- Holds a video antenna and its socket at the tail of a quadcopter, and must yield in a crash.
- Datum: frame centre on the top plate's upper face; x forward, z up, in mm.
- Two 5 mm posts at (−70.5, ±13) are free from z = −8 to −2, below the plate.
- The plate has a notch open to the rear, 10 wide at x = −66 and 16 at x = −74.5.
- The antenna's axis passes through (−76, 0, 0) and leans back 34°.
- SMA socket: 6.35 thread, which stands 10.5 above a hexagonal flange 7.94 across flats, secured by a nut of the same hexagon. An 8 mm open spanner, head 17 × 2.5, must reach that nut from behind.
- Antenna: 12 g, about 110 long; plug hexagon 7.94 across flats and 8 long, on 5 of thread; stem 4.5 across, stiff and fast in the plug, which is turned by it. It must unscrew.
- 1,500 a year.

Moulded TPU bends in a crash and springs back, and it can grip the posts without screws. Two rings, 6 mm high with 4.75 mm bores, fill the free length of the posts.

A bar joins the rings to a channel that leans back 34° through the plate's notch. Across it lies a 2 mm shelf for the socket. Two cheeks below, 7.94 mm apart, hold the flange's flats while the nut is tightened.

The plug's hexagon is 9.2 mm over its corners, so it turns in a 9.6 mm pocket. The pocket is tall enough for the plug to rise 5.5 mm, clear of its 5 mm of thread.

Above the pocket, a slit bore of 4.25 mm grips the 4.5 mm stem, and a cable tie can close it. The walls are open at the nut, with a way 2.8 mm high for the spanner's head. Two wings and a spine carry the channel past this opening. The channel is open to the back, so a mould slide can form it.

CAD program (build123d, mm):

```python
"""Antenna mount. Rings that stretch over the rear standoffs carry a leaning channel. The SMA jack is bolted to its shelf, and a tie draws its slit top onto the antenna's stem.
The walls are open at the nut, for a spanner; two wings and a spine carry the channel past the opening.
Here z counts from the ground under the quadcopter; the brief's datum lies at z = ROOF_Z, which is 34.65."""

import math
from build123d import *

LOWER_T = 2.5
ARM_T = 6
TOP_T = 2
HEAD_H = 1.65  # ISO 7380 M3
BAY_H = 20
FRONT_Z = HEAD_H
ARM_Z = FRONT_Z + LOWER_T
MAIN_Z = ARM_Z + ARM_T
DECK_Z = MAIN_Z + LOWER_T
TOP_Z = DECK_Z + BAY_H
ROOF_Z = TOP_Z + TOP_T
REAR_POSTS = [(-31, 12), (-70.5, 13)]
POST_D = 5
DRAFT = 1
RING_OD = 8
RING_GRIP = 0.25
COVER_SLOPE = math.tan(math.radians(DRAFT))
HOLDER_SLOPE = 1.5 * COVER_SLOPE  # on faces that lean
VIDEO = Location((-76, 0, ROOF_Z), (0, -34, 0))  # z runs up the video antenna
MOUNT_W, MOUNT_BACK, MOUNT_SIDE, MOUNT_TAPER, MOUNT_TOP, MOUNT_R = 12.4, 4.2, 1, 2.2, 19.5, 1.2
MOUNT_RING_H = 6
MOUNT_BAR = [(-68, 0, 0), (-68, 4, 0), (-67, 6, 0), (-67, 13, 0), (-73.5, 15.5, 0), (-78.5, 11, 2), (-78.5, 0, 0)]
SMA_THREAD = 6.35
SMA_AF = 7.94
SMA_L = 8
SMA_GRIP = 5
SMA_Z = -3.5
SHELF = 2
SHELF_Z = -7
JACK_KEY = 1.6
SPANNER_W, SPANNER_H, SPANNER_FLARE, WING_X = 18, 2.8, 25, -72.5  # it passes under a wing behind WING_X, and over the bar in front of it
SHUT_OFF = 4  # degrees; the mould's halves meet on these faces of the spanner's way
SPINE = [(4, 0, 0), (4, 1, 0), (8, 5, 0), (8, 0, 0)]  # the channel's foot is open each side of this, for the tips of the jaws
SMA_POCKET, CLAMP_Z = 9.6, SMA_Z + SMA_L + SMA_GRIP + 0.5  # the plug's hexagon turns in the pocket, and rises clear of its thread
STEM_D = 4.5
BARB = 0.35
UP = (Align.CENTER, Align.CENTER, Align.MIN)
DOWN = (Align.CENTER, Align.CENTER, Align.MAX)


def flipped(corners):
    return [(x, -y, r) for x, y, r in reversed(corners)]


def whole(half):
    """The outline of which the left half is given."""
    return [c for c in half if c[1] or c[2]] + flipped(half[1:-1])


def outline(corners, plane=Plane.XY):
    with BuildSketch(plane) as sketch:
        with BuildLine():
            FilletPolyline([c[:2] for c in corners], radius=[c[2] for c in corners], close=True)
        make_face()
    return sketch.sketch


def horseshoe(width, flare):
    """Round in front; its sides run back with draft, then slant outward (flare 1) or inward (-1)."""
    r = width / 2
    half = [(0, r), (-MOUNT_SIDE, r + flare * MOUNT_SIDE * HOLDER_SLOPE), (-MOUNT_BACK, r + flare * MOUNT_TAPER)]
    with BuildSketch() as sketch:
        with BuildLine():
            Polyline(*half, *[(x, -y) for x, y in reversed(half)])
            ThreePointArc((0, -r), (r, 0), (0, r))
        make_face()
    return sketch.sketch


def keyhole(d):
    """A round seat, open to the back between two barbs with a lead-in of 20 degrees."""
    mouth = d / 2 - BARB
    half = [(0, mouth), (-d / 2, mouth), (-2 * d, mouth + 1.5 * d * math.tan(math.radians(20)))]
    with BuildSketch() as sketch:
        Circle(d / 2)
        Polygon(*half, *[(x, -y) for x, y in reversed(half)], align=None)
    return sketch.sketch


def under_wings():
    """The spanner's way on each side of the shelf; it is open downward, for the mould."""
    inner, outer, back = SMA_POCKET / 2, SPANNER_W / 2, WING_X - MOUNT_W
    corners = [(WING_X, inner, 0), (WING_X, outer, 0), (back, outer + MOUNT_W * math.tan(math.radians(SPANNER_FLARE)), 0), (back, inner, 0)]
    with BuildPart() as way:
        extrude(outline(corners, Plane.XY.offset(TOP_Z)), 2 * MOUNT_RING_H, dir=(0, 0, -1))
        draft(way.faces().filter_by(Plane.XY, reverse=True).sort_by(Axis.Y)[1:], Plane.XY.offset(TOP_Z), SHUT_OFF)
        draft(way.faces().sort_by(Axis.Y)[0], Plane.XY.offset(TOP_Z), DRAFT)  # along the shelf
        split(bisect_by=Plane(VIDEO).offset(SHELF_Z + SPANNER_H), keep=Keep.BOTTOM)
        mirror(about=Plane.XZ)
    return way.part


def over_bar():
    """The way of the jaws' tips on each side of the spine; it ends at the top plate's upper face."""
    with BuildPart() as way:
        with BuildSketch(Plane.XY.offset(ROOF_Z)):
            with Locations((WING_X - 0.2, 0)):
                Rectangle(MOUNT_W, SPANNER_W + 2 * MOUNT_RING_H * COVER_SLOPE, align=(Align.MIN, Align.CENTER))
        extrude(amount=-2 * MOUNT_RING_H, taper=DRAFT)
        split(bisect_by=Plane(VIDEO).offset(SHELF_Z))
        extrude(VIDEO * outline(whole(SPINE)), MOUNT_TOP, both=True, mode=Mode.SUBTRACT)
    return way.part


x, y = REAR_POSTS[1]
under = SHELF_Z - SHELF
with BuildPart() as mount:
    with BuildSketch(Plane.XY.offset(TOP_Z - MOUNT_RING_H)):
        add(outline(whole(MOUNT_BAR)))
        with Locations((x, y), (x, -y)):
            Circle(RING_OD / 2)
    extrude(amount=MOUNT_RING_H, taper=DRAFT)
    with Locations(VIDEO * Pos(X=-MOUNT_BACK)):
        Box(MOUNT_W, SMA_POCKET + 2 * MOUNT_TAPER, 2 * MOUNT_TOP, align=(Align.MAX, Align.CENTER, Align.CENTER), mode=Mode.SUBTRACT)
    with Locations((x, y, TOP_Z), (x, -y, TOP_Z)):
        Hole((POST_D - RING_GRIP) / 2)
    extrude(VIDEO * Pos(Z=under - JACK_KEY) * horseshoe(MOUNT_W, -1), MOUNT_TOP - under + JACK_KEY)
    fillet(mount.faces().sort_by(Axis(VIDEO))[-1].edges(), MOUNT_R)
    extrude(VIDEO * Pos(Z=SHELF_Z) * horseshoe(SMA_POCKET, 1), CLAMP_Z - SHELF_Z, mode=Mode.SUBTRACT)
    add([under_wings(), over_bar()], mode=Mode.SUBTRACT)
    with Locations(VIDEO * Pos(Z=SHELF_Z)):  # joins the two ways beside the nut
        Box(SMA_THREAD, MOUNT_W, SPANNER_H, align=UP, mode=Mode.SUBTRACT)
    with Locations(VIDEO * Pos(Z=under)):  # two cheeks hold the flats of the jack's flange
        Box(2 * MOUNT_W, SMA_AF, MOUNT_RING_H, align=DOWN, mode=Mode.SUBTRACT)
    extrude(VIDEO * keyhole(SMA_THREAD), under, mode=Mode.SUBTRACT)
    extrude(VIDEO * keyhole(STEM_D - RING_GRIP), MOUNT_TOP, mode=Mode.SUBTRACT)

result = mount.part
```
